A guarded machine cell has lift-off base panels that stand on a lower rail. Two of these pieces must keep each panel's top from falling outward once its latches are undone, yet let go when somebody lifts the panel 10 mm. Measured from the panel's outer face and top edge: its top flange is 2 mm thick and runs 32 mm inward, with a 12 mm hole centred 20 mm in. A steel box rail lies above, its underside 14 mm over the top edge, from 3 to 83 mm in. Allow for a 200 N pull on the panel's top, so 100 N each. We need 240 a year, for a dry workshop with some coolant mist.

The hook has to come down from the rail, pass behind the flange and stand up through its hole. A flat laser-cut profile in 4 mm S235 does that without a bend. It is welded to the rail and powder coated with the frame.

Its 30 mm foot starts 36 mm in, which leaves 4 mm behind the flange. The tip is 8 mm wide, so it passes the 12 mm hole with play, and its corners are rounded to find the hole. It stands 5 mm above the panel's top edge. Lifted 10 mm, the flange's underside is 8 mm up and clears the tip by 3 mm, while the panel still has 4 mm to the rail.

At 100 N, the tip bends over 7 mm: 0.7 N m on 4 × 8²/6 = 43 mm³ is 16 MPa. The cross arm below is 14 mm deep.

The model, in CadQuery:

```python
"""Panel hook. x runs inward from the panel's face, and y up from the floor, with the panel's top edge at y = 858; the hook's tip stands up through the panel's top flange."""

import cadquery as cq

RAIL = 80
DECK = 972
DECK_T = 20
HIGH_RAIL_Z = DECK - DECK_T - RAIL / 2
PANEL_Z = (90, 858)
PANEL_RETURN = 32
PANEL_PIN_IN = 20
HOOK_TIP = (8, 5)

KEEPER_T = 4

(w, over), rail, top = HOOK_TIP, HIGH_RAIL_Z - RAIL / 2, PANEL_Z[1]
near, far, back = PANEL_PIN_IN - w / 2, PANEL_PIN_IN + w / 2, PANEL_RETURN + 4

slot_floor = cq.selectors.BoxSelector((far - 1, top - 9, -1), (back + 1, top - 7, KEEPER_T + 1))
tip_end = cq.selectors.BoxSelector((near - 1, top + over - 1, -1), (far + 1, top + over + 1, KEEPER_T + 1))

result = (
    cq.Workplane("XY")
    .polyline([
        (near, top - 22),
        (back + 30, top - 22),
        (back + 30, rail),
        (back, rail),
        (back, top - 8),
        (far, top - 8),
        (far, top + over),
        (near, top + over),
    ])
    .close()
    .extrude(KEEPER_T)
    .edges("|Z and <X and <Y").fillet(4)
    .edges("|Z and >X and <Y").fillet(10)
    .edges("|Z").edges(slot_floor).fillet(2)
    .edges("|Z").edges(tip_end).fillet(3)
)
```
